Both gear trains of a small toy robot need two reductions in the middle, and one shape should serve all four places. It turns on a fixed steel pin, 1.5 mm.

Heights are from the gear's lower end. Seats round the pin lie at -0.1 and 5.5 mm. From 2.8 to 5.6 mm it is driven by a 10-tooth pinion with its axis 9.5 mm away. From 0 to 2.5 mm it drives a wheel: 28 teeth at 9.5 mm, or 64 teeth at 18.5 mm. All are module 0.5, 20 degrees; pinions have a profile shift of +0.4 and wheels -0.4.

The fastest place runs at 3,750 rpm. The hardest loaded one puts 3 N on its small teeth when the motor stalls. Greased, no other upkeep. 800,000 a year.

Two sets of teeth on one axis, made in this number, call for a single moulding. Acetal runs well on a steel pin with little grease, and the teeth keep their shape.

The lower 2.8 mm is a 10-tooth pinion and the upper 2.5 mm a 28-tooth wheel, 2.8 to 1 a step. The pinion's +0.4 shift avoids undercut, and the wheel's -0.4 keeps the centres at 9.5 mm. At 3 N on a 2.5 mm face, tooth bending is about 3 / (2.5 × 0.5 × 0.3) = 8 MPa, far below what acetal takes.

The length of 5.3 mm leaves 0.3 mm between the seats, and the bore is 1.65 mm for free running. The wheel's upper face is sunk by 1.2 mm between hub and rim. That evens out the wall, and gives the gate a place where its stub cannot rub on the seat. Since two of these mesh with each other, acetal runs on acetal there, which is why the grease matters.

CAD program (CadQuery, mm):

```python
"""Step gear."""

from math import acos, cos, degrees, pi, radians, sin, tan
import cadquery as cq

PIN_D = 1.5
PIN_RUN = 0.15
MODULE = 0.5
PINION_TEETH = 10
WHEEL_TEETH = 28
SHIFT, BACKLASH, FACE, LEVEL = 0.4, 0.05, 2.5, 2.8
WEB_SUNK = 1.2
GEAR_BOSS = 3.6


def polar(r, angle):
    return r * cos(radians(angle)), r * sin(radians(angle))


def gear_outline(teeth, module, shift, backlash, addendum=1.0):
    """Involute teeth of 20 degrees, the first one on +x."""
    pitch = module * teeth / 2
    base, tip, root = pitch * cos(radians(20)), pitch + module * (addendum + shift), pitch - module * (1.25 - shift)
    involute = lambda r: degrees(tan(acos(base / r)) - acos(base / r))
    thick = degrees((module * (pi / 2 + 2 * shift * tan(radians(20))) - backlash) / (2 * pitch)) + involute(pitch)
    start = max(base, root)
    radii = [start + (tip - start) * (k / 4) ** 1.6 for k in range(5)]
    foot, step = thick - involute(start), 360 / teeth
    outline = cq.Workplane("XY").moveTo(*polar(root, -foot))
    for middle in (k * step for k in range(teeth)):
        rising, falling = [[polar(r, middle + side * (thick - involute(r))) for r in radii] for side in (-1, 1)]
        if root < base:
            outline = outline.lineTo(*rising[0])
        outline = (
            outline.spline(rising[1:], includeCurrent=True)
            .threePointArc(polar(tip, middle), falling[-1])
            .spline(falling[-2::-1], includeCurrent=True)
        )
        if root < base:
            outline = outline.lineTo(*polar(root, middle + foot))
        outline = outline.threePointArc(polar(root, middle + step / 2), polar(root, middle + step - foot))
    return outline.close()


def pinion_outline():
    return gear_outline(PINION_TEETH, MODULE, SHIFT, BACKLASH, 0.85)


def wheel_outline(teeth):
    return gear_outline(teeth, MODULE, -SHIFT, BACKLASH)


pinion = pinion_outline().extrude(LEVEL)
wheel = wheel_outline(WHEEL_TEETH).extrude(FACE).translate((0, 0, LEVEL))

web = (  # web between hub and rim
    cq.Workplane("XY")
    .workplane(offset=LEVEL + FACE)
    .circle(MODULE * WHEEL_TEETH / 2 - 2)
    .circle(GEAR_BOSS / 2 + 0.2)
    .extrude(-WEB_SUNK)
)
bore = cq.Workplane("XY").circle((PIN_D + PIN_RUN) / 2).extrude(LEVEL + FACE)

gear = pinion.union(wheel).cut(web).cut(bore)

# the lead-in of the bore
gear = gear.faces("<Z").edges("%CIRCLE").edges(cq.selectors.RadiusNthSelector(0)).chamfer(0.3)

result = gear
```
